One pole of a furnace heater, 1,900 A at 32 V, must be led from two electrodes to the supply's cables. Take the crucible axis as origin, y to the rear, and this conductor's underside at the electrodes as zero height. Its electrodes are 30 mm threaded rods on a 150 mm radius at 135° and -45°; the other pole's stand at 45° and 225°, and its tail lies beyond x = +20. A 130 mm flange must pass up through the middle during assembly. A frame rail crosses from y = 325 to 425, its underside at -15. An M6 insulator meets the conductor at x = -70, y = 375, height -65. The cables have four-hole lugs on a 44.5 mm square, centred at y = 500. Twenty a year.

The conductor must join two opposite electrodes, pass round a central opening and duck under a rail. One piece of 10 mm copper plate does it without a bolted joint.

The plan is a ring of 118 mm radius with a 140 mm hole, which clears the flange by 5 mm. Two ears carry 30.5 mm electrode holes. The ring stays 17 mm from the other pole's rods.

A tail 100 mm wide, centred at x = -70, steps down 75 mm and runs under the rail to y = 545. Its 1,000 mm² carry 1.9 A/mm², with about 30 W of loss. Four 13.5 mm holes take lugs on both faces, and a 6.6 mm hole takes the insulator.

The blank is plasma cut and cranked on a press brake, with 15 mm inside radii to spare the copper. Tin plating keeps the contact faces from oxidising.

The model, in OpenSCAD:

```openscad
// Lower bus plate.

$fn = 96;

FRAME_HALF = 425;
BOX = 100;
LEG_Y = FRAME_HALF - BOX / 2;
ELECTRODE_R = 150;
BUS_Z = [1000, 955];
TERMINAL_Z = 880;
CLEAR_6 = 6.6;
CLEAR_12 = 13.5;
eps = 0.01;

// Plate, cranked tail and lug holes; LUG_PITCH is that of a NEMA four-hole pad
BUS_T = 10;
BUS_W = 100;
BUS_X = 70;
BUS_BEND_Y = 290;
LUG_Y = 500;
LUG_PITCH = 44.5;

function arc(c, r, from, to, steps = 32) =
    [for (i = [0:steps]) let (a = from + (to - from) * i / steps) c + r * [cos(a), sin(a)]];

module drill(d, a, b) {
    translate([0, 0, a - eps]) cylinder(d = d, h = b - a + 2 * eps, $fn = 192);
}

module plan(side, root) {
    circle(118, $fn = 360);
    rotate(45 * side) hull()
        for (u = [-ELECTRODE_R, ELECTRODE_R])
            translate([u, 0]) circle(d = 64, $fn = 192);
    translate([side * BUS_X - BUS_W / 2, root - 110]) square([BUS_W, 110]);
}

// Rounds the inner corners around the central disc.
module filleted_plan(side, root) {
    plan(side, root);
    intersection() {
        offset(r = -3) offset(delta = 3) plan(side, root);
        circle(125);
    }
}

// Side view of the cranked tail, y across and z up.
module tail_profile(root, low) {
    t = BUS_T;
    r = 1.5 * BUS_T;
    upper = [BUS_BEND_Y - t - r, -r];
    lower = [BUS_BEND_Y + r, low + t + r];
    polygon(concat(
        [[root - 1, 0]],
        arc(upper, r, 90, 0),
        arc(lower, r + t, 180, 270),
        [[LUG_Y + 45, low], [LUG_Y + 45, low + t]],
        arc(lower, r, 270, 180),
        arc(upper, r + t, 0, 90),
        [[root - 1, t]]
    ));
}

// Joins two opposite electrodes; its tail is cranked down, and takes the supply's cable lugs on both faces.
module bus_plate(side, level) {
    t = BUS_T;
    x = side * BUS_X;
    low = TERMINAL_Z - level;
    root = 200;
    difference() {
        union() {
            linear_extrude(t) filleted_plan(side, root);
            translate([x - BUS_W / 2, 0, 0]) rotate([90, 0, 90])
                linear_extrude(BUS_W) tail_profile(root, low);
        }
        drill(140, 0, t);
        for (k = [0, 1])
            rotate(45 * side + 180 * k) translate([ELECTRODE_R, 0, 0]) drill(30.5, 0, t);
        for (u = [-1, 1], v = [-1, 1])
            translate([x + u * LUG_PITCH / 2, LUG_Y + v * LUG_PITCH / 2, 0]) drill(CLEAR_12, low, low + t);
        translate([x, LEG_Y, 0]) drill(CLEAR_6, low, low + t);
    }
}

bus_plate(-1, BUS_Z[1]);
```
